Four long bolts hold an air cylinder together and fix it to the steel head that it drives.

- Stack from the rear block's face to the head's flange: 196.9 mm, with 9 mm clearance holes in the blocks
- Flange: tapped M8 × 1.25 right through, 15.5 mm thick at the bolt; the tip must not stand out behind it
- Load: 7 bar on a 63.5 mm bore, shared by four, coming and going with each stroke
- Plant fitters undo the bolts from the rear with an ordinary 13 mm socket
- Weld shop air, indoors
- 10,000 a year

Each bolt sees 0.7 MPa × 3,167 mm² / 4 = 554 N from the air. On an M8 thread's 36.6 mm² that is 15 MPa, so the tightening load governs and the bolt can be kept well preloaded.

At 10,000 a year, cold heading and thread rolling suit a plain shank with a head. 23MnB4 wire forms easily and is hardened afterwards to class 10.9, then blackened.

The shank is 210 mm long, so it enters the flange by 13.1 mm. That is 1.6 diameters, and the tip stays about 2.3 mm inside the flange's back. The thread covers the last 22 mm, so it starts before the flange and can't bottom on plain shank. The hexagon is 13 mm across flats and 5.3 mm high; a 0.8 mm chamfer starts the tip.

The model, in OpenSCAD:

```openscad
// Tie bolt.

$fn = 96;

TIE_D = 8;
TIE_LENGTH = 210;
TIE_HEAD_AF = 13;  // ISO 4014 head
TIE_HEAD = 5.3;
TIE_CHAMFER = 0.8;

TIE_HEAD_SECTION = [
    [0, TIE_HEAD],
    [TIE_HEAD_AF - 0.5, TIE_HEAD],
    [TIE_HEAD_AF + 2.5, TIE_HEAD - 0.9],
    [TIE_HEAD_AF + 2.5, 0]
];

eps = 0.01;

// A round piece about Z, from the (diameter, z) corners of its half section.
module turned(points) {
    rotate_extrude()
        polygon([for (p = points) [p[0] / 2, p[1]]]);
}

module head() {
    intersection() {
        translate([0, 0, 0])
            linear_extrude(TIE_HEAD + eps)
                circle(d = TIE_HEAD_AF / cos(30), $fn = 6);
        turned(concat(TIE_HEAD_SECTION, [[0, 0]]));
    }
}

module shank() {
    // runs up into the head
    turned([
        [0, -TIE_LENGTH],
        [TIE_D - 2 * TIE_CHAMFER, -TIE_LENGTH],
        [TIE_D, -TIE_LENGTH + TIE_CHAMFER],
        [TIE_D, TIE_HEAD / 2],
        [0, TIE_HEAD / 2]
    ]);
}

union() {
    head();
    shank();
}
```
